A camera housing on a sand rover has open windows in its front wall, with the camera modules behind them. Sand and stray light must not get past the modules. Seen from the housing's centre, in mm:

| Window in the wall | Position | What stands in it |
|---|---|---|
| 44 square | x -48 | 43 square filter of a 46 square module |
| 38 round | x 27 | 37 round lens barrel |
| four, 12 x 7 | x ±81, z ±14 | 11 x 6 panes of two modules, each 16 x 42 |

The square module and the two narrow ones stop 1 short of the wall's inner face; the lens's own body stays far behind it. The wall is 194 x 62 inside, with 10 square posts centred at x ±93, z ±27, and pads on the side walls beyond x ±90. The modules are pushed in from behind, all at once, and come out again for service. Five housings a year.

One sheet can seal all six windows, and it goes in before the modules do. I use self-adhesive black foam, 1.5 mm thick, laser-cut and stuck to the wall. The modules leave 1 mm, so they squeeze it by a third when their common back is screwed on.

The openings match what stands in them: 43 mm square for the filter and 11 x 6 mm for the panes. The lens is different, because nothing presses there. Its opening is 35 mm for a 37 mm barrel, so the foam hugs the barrel instead, by 1 mm a side. The screws of the camera and of the common back let the barrel sit up to 0.45 mm off centre, which still leaves a grip of 0.55 mm on the slack side. An opening of 36.5 mm would grip by only 0.25 mm a side, and could open a slit of 0.2 mm to sand and light.

The sheet is 52 mm high and 179 mm wide, which just covers the outer modules and clears the pads. Its corners are notched round the posts.

The square window is the weak place. Its module overlaps the wall by only 1 mm a side, so the foam must be stuck on accurately.

CAD program (build123d, mm):

```python
"""Window seal. The modules press it against the housing's front, and it hugs the lens barrel.

Drawn flat about the housing's centre: y runs along the housing's height, and z = 0 lies on the wall.
"""

from build123d import *

FOAM_T = 1.5
HEAD_SCREWS = (186, 54)
DEPTH_X, DEPTH_WINDOW, CAMERA_X, CAMERA_WINDOW = -48, 44, 27, 38
EMITTER_X = 81
EMITTER_Z = 14
EMITTER_WINDOW = (12, 7)
EMITTER_CASE = (16, 42)
SIDES = (-1, 1)


def grid(size, z=0):
    return [Pos(i * size[0] / 2, j * size[1] / 2, z) for i in SIDES for j in SIDES]


with BuildPart() as seal:
    with BuildSketch():
        RectangleRounded(2 * EMITTER_X + EMITTER_CASE[0] + 1, HEAD_SCREWS[1] - 2, 2)
        with Locations(*grid(HEAD_SCREWS)):
            RectangleRounded(11, 11, 3, mode=Mode.SUBTRACT)
        with Locations((DEPTH_X, 0)):
            RectangleRounded(DEPTH_WINDOW - 1, DEPTH_WINDOW - 1, 2, mode=Mode.SUBTRACT)
        with Locations((CAMERA_X, 0)):
            Circle(CAMERA_WINDOW / 2 - 1.5, mode=Mode.SUBTRACT)  # grips the barrel by 1 a side, as it can sit 0.45 off centre
        with Locations(*grid((2 * EMITTER_X, 2 * EMITTER_Z))):
            RectangleRounded(EMITTER_WINDOW[0] - 1, EMITTER_WINDOW[1] - 1, 1, mode=Mode.SUBTRACT)
    extrude(amount=FOAM_T)

result = seal.part
```
